At three places on a robot arm, two cables stand straight out from a link and then swing in a loop as the arm moves. They need a firm clamp just off the surface. Please draw the half that bolts to the link.

Datum: the point on the clamp's parting plane that is in line with the middle of the link's pad. The cables are 20 mm at +8 and 12 mm at −12 along that plane. The link's mounting pad begins 37 mm behind the plane, ends at 72 and is 22 mm wide. It has two M6 threads, at 46 and 63. At two of the places a rubber grommet, 70 across, surrounds the cables and stands 3 mm below the pad's level, so nothing can be fastened there.

The other half is a bar 64 long and 20 thick, with clearance holes for two M6 screws 50 apart. The clamp sees weld dust, and pull and twist from the moving loop. 3,000 a year.

The grommet keeps the fixing away from the cables, so the jaw becomes a T: a 64 mm head that grips, and a 22 mm stem that reaches back over the pad.

It is a flat profile, cut by laser from 20 mm 6061-T6 plate. The head's half-round grooves are 19.4 and 11.4 mm across, 0.6 under the cables, so they grip without crushing the jacket. The web between them is 20 − 9.7 − 5.7 = 4.6 mm. On the top and the underside the swinging cables bend over the grooves' rims, and sharp ones would chafe and cut the jackets. So a corner-rounding cutter rounds these rims to 1.5 mm; the web keeps 4.6 − 2 × 1.5 = 1.6 mm at its faces, and 20 − 2 × 1.5 = 17 mm of each groove's length still grips. The other half's designer is asked to round its rims to 1.5 mm as well.

Two M6 threads, 15 deep, go into the head's edge for the other half's screws. Two 6.6 mm holes in the stem, 17 mm apart, take the foot screws; a single one would let the loop turn the clamp. From the head the sides taper into the stem, so there is no sharp corner where the loop bends it. The underside is flat and passes 3 mm over the grommet.

The model, in CadQuery:

```python
"""Port jaw."""

import math
import cadquery as cq

DRILL_POINT = 140
PITCH = 1  # M6
CLEAR = 6.6  # M6
TRUNKS = (20, 12)
PINCH = 0.6
RIM = 1.5  # rounds the grooves' ends, where the cables swing
JAW, CLAMP_HOLES, CLAMP_PITCH = (64, 17, 20), (8, -12), 50
PORT_JAW = [(JAW[0] / 2, 0, 2), (-JAW[0] / 2, 0, 2), (-JAW[0] / 2, -22, 6), (-11, -40, 10), (-11, -72, 8), (11, -72, 8), (11, -40, 10), (JAW[0] / 2, -22, 6)]
PORT_FEET = (46, 63)
SCREW, SCREW_DEPTH = 6, 15

jaw = cq.Workplane("XY").polyline([(x, y) for x, y, radius in PORT_JAW]).close().extrude(JAW[2])
for x, y, radius in PORT_JAW:
    jaw = jaw.edges("|Z").edges(cq.selectors.NearestToPointSelector((x, y, JAW[2] / 2))).fillet(radius)

# cable grooves
grooves = [((d - PINCH) / 2, at) for d, at in zip(TRUNKS, CLAMP_HOLES)]
for r, at in grooves:
    jaw = jaw.cut(cq.Workplane("XY").center(at, 0).circle(r).extrude(JAW[2]))
jaw = (
    jaw.edges("%CIRCLE")
    .filter(lambda edge: any(abs(edge.radius() - r) < 0.01 for r, at in grooves))
    .fillet(RIM)
)

# clamp screws
core = (SCREW - PITCH) / 2
core_depth = SCREW_DEPTH + 2 * PITCH
tap = (
    cq.Workplane("XY")
    .polyline([
        (0, 0),
        (SCREW / 2, 0),
        (SCREW / 2, -SCREW_DEPTH),
        (core, -SCREW_DEPTH),
        (core, -core_depth),
        (0, -core_depth - core / math.tan(math.radians(DRILL_POINT / 2))),
    ])
    .close()
    .revolve(360, (0, 0, 0), (0, 1, 0))
)
for x in (CLAMP_PITCH / 2, -CLAMP_PITCH / 2):
    jaw = jaw.cut(tap.translate((x, 0, JAW[2] / 2)))

# foot screws
feet = cq.Workplane("XY").pushPoints([(0, -back) for back in PORT_FEET]).circle(CLEAR / 2).extrude(JAW[2])
result = jaw.cut(feet)
```
